Design the mark that shows that a small vacuum gauge head has passed its final inspection. It goes on by hand, once the readings have been checked.

- **Surface:** a painted aluminium sleeve, 31 mm in diameter.
- **Space:** a plain band 27.5 mm long, between the sleeve's front end and the nameplate. The whole mark should be visible from one side.
- **Passage:** the head is pushed through a 35 mm panel hole, and the mark must not catch on its edge.
- **Environment:** indoor air at 10 to 50 °C, with repeated bakes at 100 °C. The mark stays on during baking and carries no load beyond handling.
- **Quantity:** 2,000 a year, one on each head.

A self-adhesive label needs no hole or recess in the sleeve, and one press of a thumb puts it on. Polyester film withstands the 100 °C bakes, where a vinyl label could shrink.

The label is a 10.5 mm circle. A round outline has no corners to lift from the curved sleeve or to catch at the panel hole, and it needs no squaring up when applied. Round the sleeve it covers 10.5 / 15.5 rad = 39°, so all of it can be seen from one side. In the 27.5 mm band it leaves more than 8 mm free at each end.

The film is 0.1 mm thick. Wrapped on the sleeve it is strained by only 0.1 / 31 = 0.3%, so it bends easily and the adhesive has little springback to hold. It stands 15.6 mm from the sleeve's axis, against the panel hole's radius of 17.5 mm.

The blank is flat and is cut from sheet with a steel-rule die, a cheap tool for a plain outline. It takes its curve only when it is stuck on.

The part in CadQuery (millimetres):

```python
"""Inspection label."""

import math
import cadquery as cq

SLEEVE_D = 31
SLEEVE_L = 59
LABEL_T = 0.1
STICKER_D = 10.5

# a circle, laid round the sleeve
angles = [math.radians(30 * i) for i in range(12)]
circle = [(STICKER_D / 2 * math.cos(a), STICKER_D / 2 * math.sin(a)) for a in angles]
outline = (
    cq.Workplane("YZ")
    .spline(
        [(SLEEVE_D / 2 * math.sin(2 * x / SLEEVE_D), y) for x, y in circle],
        periodic=True,
        makeWire=True,
    )
    .extrude(SLEEVE_D)
)

sticker = (
    cq.Workplane("XY")
    .circle(SLEEVE_D / 2 + LABEL_T)
    .circle(SLEEVE_D / 2)
    .extrude(SLEEVE_L / 2, both=True)
    .intersect(outline)
)

result = sticker
```
